A driverless vehicle presses each drive wheel to the floor with a coil spring. This part is the fixed abutment above one spring.

Take the spring's axis and the spring's upper end as the datum.

- Spring: 76 outside diameter, pushing up with 2.3 kN at rest and 3.1 kN at full wheel travel.
- A guide post, 45 in diameter, hangs inside the spring. Its 20 mm spigot, 18 long, passes up through the abutment and is welded there.
- The post's lower end is also the hard stop for the wheel's upward travel. At worst the two drive wheels carry the whole laden vehicle, 17.4 kN each. The wheel is 190 from its arm's pivot and the spring 375, so spring and stop together then push up with 17.4 x 190 / 375 = 8.8 kN.
- The only support is a vertical 10 mm steel bulkhead, whose face is 50 from the axis.
- A removable lid lies 25 above the datum.
- The spring's load repeats with every floor joint; the stop is seldom hit. The bay is dry but dusty.
- 60 a year.

The abutment is a short cantilever from the bulkhead. The lid leaves 25 mm above the spring, so a flat plate without ribs is the simplest answer if it is strong enough.

At 90 wide and 12 thick, the section at the wall has 90 x 12² / 6 = 2,160 mm³. The spring's worst moment is 3,100 N x 50 mm, which gives 72 MPa. That is modest for S235 beside a weld under repeated load. On the hard stop, 8,800 N x 50 mm gives 204 MPa. That is still below the yield of 235 MPa, but leaves only 15% in hand for shock, and one harder blow can bend the plate, however seldom it comes. So the plate must be cut from S355 instead of S235: its yield of 355 MPa leaves 74% in hand at the same thickness.

The plate reaches 45 beyond the axis and 45 to each side, so the 76 mm spring is seated all round with 7 to spare. The two free corners are rounded to 15. A 20.4 hole locates the post's spigot, which stands 6 proud for a weld on top.

It is laser cut, welded to the bulkhead and powder coated with the frame.

The model, in CadQuery:

```python
"""Spring shelf."""

import cadquery as cq

DRIVE_BAY = 235
SPRING_Y = 185
SEAT_T = 12

result = (
    cq.Workplane("XY")
    .box(90, 45 + DRIVE_BAY - SPRING_Y, SEAT_T, centered=(True, False, False))
    .translate((0, -45, 0))
    .edges("|Z")
    .edges("<Y")
    .fillet(15)
    .faces(">Z")
    .workplane(origin=(0, 0, 0))
    .hole(20.4)
)
```
